This arm links a drive wheel and a castor on one side of a 600 kg carrying robot, and rocks ±2.5° on a pivot.

Positions are x forward and z up, in mm, from the floor under the wheel's axle.

- Stub axle at (0, 100): 70 mm spigot, 112 mm flange, six 6.6 mm holes on a 96 mm circle. It enters from the robot's outer side.
- Pivot tube, 40 mm outside, at (230, 85).
- Castor plate holder, 85 mm long and 10 mm thick, centred at x = 335, top at z = 133. Below it a twin 100 mm wheel, 52 mm wide, swivels fully with 20 mm trail.
- Spring seat with M6 stud at (-95, 125), pressing down with up to 310 N.
- Rubber stops at the ends of travel: one facing up at (-105, 50), one facing down at (0, 205).
- Loads: up to 1,400 N at the wheel, 56 mm outside the arm; up to 2,400 N at the castor; 80 Nm drive torque.
- Indoors; 1,200 a year, the same arm for left and right.

All the interfaces lie in one plane, so a single 15 mm S355 plate can carry them. It is laser-cut, and only the axle's 70 mm seat is bored. Both mouths of that seat have a 0.5 mm lead-in, because the axle enters the left arm by one face and the right arm by the other; with a lead-in on one face only, one of the two axles would have to start over a sharp edge. The thickness gives the six M6 axle screws a full thread and leaves 4.5 mm either side of the spring stud's thread in the top edge.

The front rises in a goose neck, because the castor's wheels sweep the space below. At the castor holder's rear edge 24 mm of height remains. With the wheel trailing forward, 2,400 N x 62.5 mm gives 150 Nm there, or 104 MPa without help from the holder.

Heel and horn are cut at 2.5°, so that each lands flat on its rubber stop. Around the axle the plate forms a 120 mm disc, 4 mm wider all round than the flange. Three 32 mm holes take out 0.28 kg.

The model, in CadQuery:

```python
"""Rocker arm."""

import math
import cadquery as cq

PITCH = {3: 0.5, 4: 0.7, 5: 0.8, 6: 1.0, 8: 1.25, 10: 1.5}  # metric coarse threads
LEAD_IN = 0.5  # chamfer at the mouth of a seat
PLATE, THICK = 6, 10
BASE_Z = 29
TOP_Z = 226
FLOOR = BASE_Z + PLATE
WHEEL_R = 100
ARM_T = 15
STUB_SPIGOT = 70
STUB_FLANGE = 112
STUB_PCD = 96
PIVOT_X = 230
PIVOT_Z = 85
ROCK = 2.5
BOSS_D = 40
SPRING_X = -95
SPRING_Z = 125
HEEL_X, BUFFER_H = -105, 15  # one buffer stands under the rocker's heel, the other hangs over its axle
CASTOR_X = 335
CASTOR_H = 123
CASTOR_PLATE = (85, 100, 8)
SHELF_TOP = CASTOR_H + THICK


def circle_of(pcd, count, start=0.0):
    return [(pcd / 2 * math.cos(a), pcd / 2 * math.sin(a)) for a in (math.radians(start + 360 * k / count) for k in range(count))]


def outline(corners, thickness):
    """A plate whose polygon runs through (x, y) or (x, y, corner radius)."""
    plate = cq.Workplane("XY").polyline([c[:2] for c in corners]).close().extrude(thickness)
    for x, y, *radius in corners:
        if radius:
            plate = plate.edges(cq.selectors.NearestToPointSelector((x, y, thickness / 2))).fillet(radius[0])
    return plate


def tapped(place, d, depth):
    """Cutter for a blind thread running down from place; the core hole runs on by three pitches."""
    core = round(d - PITCH[d] + 0.01, 1)
    return (
        cq.Workplane("XZ", origin=place)
        .circle(d / 2)
        .extrude(depth)
        .union(cq.Workplane("XZ", origin=place).circle(core / 2).extrude(depth + 3 * PITCH[d]))
    )


def swung(x, z, angle):
    """Where a point of the rocker lies once it has tipped nose down by angle."""
    c, s = math.cos(math.radians(angle)), math.sin(math.radians(angle))
    return PIVOT_X + (x - PIVOT_X) * c + (z - PIVOT_Z) * s, PIVOT_Z - (x - PIVOT_X) * s + (z - PIVOT_Z) * c


def make_rocker_arm():
    """Its heel and its horn land flat on the buffers at the ends of the travel, and its neck rises clear of the castor's swing.

    Drawn flat: x runs forward, y is the height above the floor, and z runs through the thickness."""
    heel = [swung(HEEL_X + k, FLOOR + BUFFER_H, ROCK) for k in (-14, 22)]
    horn = [swung(k, TOP_Z - PLATE - BUFFER_H, -ROCK) for k in (12, -12)]
    pad = CASTOR_X - CASTOR_PLATE[0] / 2
    lower = [(*heel[0], 3), (*heel[1], 10), (0, 70), (PIVOT_X + 18, 49, 30), (pad, CASTOR_H), (pad, SHELF_TOP), (CASTOR_X + 38, SHELF_TOP)]
    upper = [(CASTOR_X + 38, SHELF_TOP + 8, 5), (280, 160, 30), (PIVOT_X + 15, 122, 30), (30, 128), (*horn[0], 2), (*horn[1], 2), (-30, 136), (SPRING_X + 25, SPRING_Z, 10), (heel[0][0], SPRING_Z, 3)]
    hub = cq.Workplane("XY").center(0, WHEEL_R).circle(STUB_FLANGE / 2 + 4).extrude(ARM_T)
    part = (
        outline(lower + upper, ARM_T)
        .union(hub)
        .faces(">Z")
        .workplane(origin=(0, 0, 0))
        .pushPoints([(0, WHEEL_R)])
        .hole(STUB_SPIGOT)
        .pushPoints([(x, WHEEL_R + z) for x, z in circle_of(STUB_PCD, 6, 30)])
        .hole(6)
        .pushPoints([(PIVOT_X, PIVOT_Z)])
        .hole(BOSS_D + 0.3)
        .pushPoints([(84 + 47 * k, 94 - 2 * k) for k in range(3)])
        .hole(32)
    )
    part = part.cut(tapped((SPRING_X, SPRING_Z, ARM_T / 2), 6, 12))
    # the axle enters by one face on the right, by the other on the left
    return (
        part.edges("%CIRCLE")
        .filter(lambda e: abs(e.radius() - STUB_SPIGOT / 2) < 1e-4)
        .chamfer(LEAD_IN)
    )


result = make_rocker_arm()
```
